Inside a pump's motor housing, mains wiring sits directly above air windows and in front of a hot winding. Design the part that separates them. Measure x and y from the motor axis, x to the right as seen from the front, y up, and depth back from the frame plate's rear face.

The plate has two windows to be shut against drips. They lie between y = 21.9 and 35.5 and reach x = ±23.3. The terminal block fills x = 2 to 18, y = 37.5 to 55.5, to a depth of 13 mm. It is fixed by two plastic studs at (10, 43.5) and (10, 49.5), whose ends are formed into heads 4 mm across and 1.2 mm high with a hot tool from behind, possibly after your part is in. The cord enters at (−20, 45), through a round boss on the plate's rear face, 5 mm deep, 17 mm across at the plate and 16.6 mm at its end. The coil's bobbin begins at a depth of 15.9 mm.

Two 2.5 mm studs at (±25, 24) are there to hold your part. Expect 230 V wiring, a winding at up to 130 °C, a V-0 requirement and 20,000 sets a year.

One bent wall can do all three jobs: a flange over the windows, a floor under the wiring and a back wall before the coil. I mould it in PA6-GF30 V0, 1.2 mm thick, and 1.26 mm in the floor. That shape comes out of a plain two-plate tool.

The flange runs from y = 19.5 to 36.2 and is 57 mm wide, so it overlaps both windows on every side. Two 2.7 mm holes drop over the studs, which are then staked.

The floor rises 3° toward the back. Water that gets in runs to the plate, away from the winding. It passes just below the terminal block, and 0.2 mm below the cord's boss.

The back wall stands at a depth of 14.2 to 15.4 mm, leaving 1.2 mm behind the block and 0.5 mm before the bobbin. It keeps the cord's cores off the coil. A slot 5 mm wide and 11 mm high in this wall lets the staking tool reach the terminal block's studs.

The part in FreeCAD (millimetres):

```python
"""Shield. Its flange shuts the two upper windows against drips; its floor and back wall keep the cord's cores off the winding.

z points forward from the plate's rear face, so depth is -z; seen from the front, x runs to the right.
"""

from math import radians, tan

import FreeCAD as App
import Part
from FreeCAD import Vector

TOP = 60.5
DRAFT, LONG_DRAFT = 1, 0.6
BLOCK = (16, 18, 13)
BLOCK_XY = (10, 46.5)
POLE_PITCH = 6
BAY_DEPTH, BAY_FLOOR, SHIELD_T, SHIELD_W, SHIELD_FROM, SHIELD_STUD_XY = 14.2, 36.2, 1.2, 57, 19.5, (25, 24)
STUD_D = 2.5
STAKE_D = 4
SHIELD_STUDS = [(way * SHIELD_STUD_XY[0], SHIELD_STUD_XY[1], -SHIELD_T) for way in (1, -1)]


def lean(depth, angle=LONG_DRAFT):
    return depth * tan(radians(angle))


def outline(*points):
    """A closed figure through the points."""
    return Part.Face(Part.makePolygon([*points, points[0]]))


left, right, top, back = -SHIELD_W / 2, BLOCK_XY[0] + BLOCK[0] / 2, BLOCK_XY[1] + BLOCK[1] / 2, -BAY_DEPTH - SHIELD_T
floor, side = BAY_FLOOR + lean(BAY_DEPTH, 3), lean(-back, DRAFT)

# (y, z) or (y, z, corner radius)
section = [(SHIELD_FROM, 0), (BAY_FLOOR, 0), (floor, -BAY_DEPTH, 0.6), (top, -BAY_DEPTH), (top, back), (floor - SHIELD_T, back, 1.8),
           (BAY_FLOOR - SHIELD_T, -SHIELD_T, 0.6), (SHIELD_FROM, -SHIELD_T)]
shield = outline(*[Vector(-SHIELD_W, p[0], p[1]) for p in section]).extrude(Vector(2 * SHIELD_W, 0, 0))
for p in section:
    if len(p) == 3:
        corner = Vector(0, p[0], p[1])
        shield = shield.makeFillet(p[2], [e for e in shield.Edges if e.CenterOfMass.distanceToPoint(corner) < 0.01])

front = [(left, 0), (-left, 0), (-left, -SHIELD_T), (right + side, -SHIELD_T), (right, back), (left + side, back)]
shield = shield.common(outline(*[Vector(x, -TOP, z) for x, z in front]).extrude(Vector(0, 2 * TOP, 0))).removeSplitter()

for x, y, z in SHIELD_STUDS:
    shield = shield.cut(Part.makeCylinder(STUD_D / 2 + 0.1, SHIELD_T + 2, Vector(x, y, z - 1)))

# the staking tool reaches the terminal block's studs through here
x, y = BLOCK_XY
z = back - 1
r, half = (STAKE_D + 1) / 2, POLE_PITCH / 2
slot = Part.Wire([
    Part.LineSegment(Vector(x + r, y - half, z), Vector(x + r, y + half, z)).toShape(),
    Part.Arc(Vector(x + r, y + half, z), Vector(x, y + half + r, z), Vector(x - r, y + half, z)).toShape(),
    Part.LineSegment(Vector(x - r, y + half, z), Vector(x - r, y - half, z)).toShape(),
    Part.Arc(Vector(x - r, y - half, z), Vector(x, y - half - r, z), Vector(x + r, y - half, z)).toShape(),
])
shield = shield.cut(Part.Face(slot).extrude(Vector(0, 0, SHIELD_T + 2)))

result = shield.removeSplitter()
Part.show(result)
```
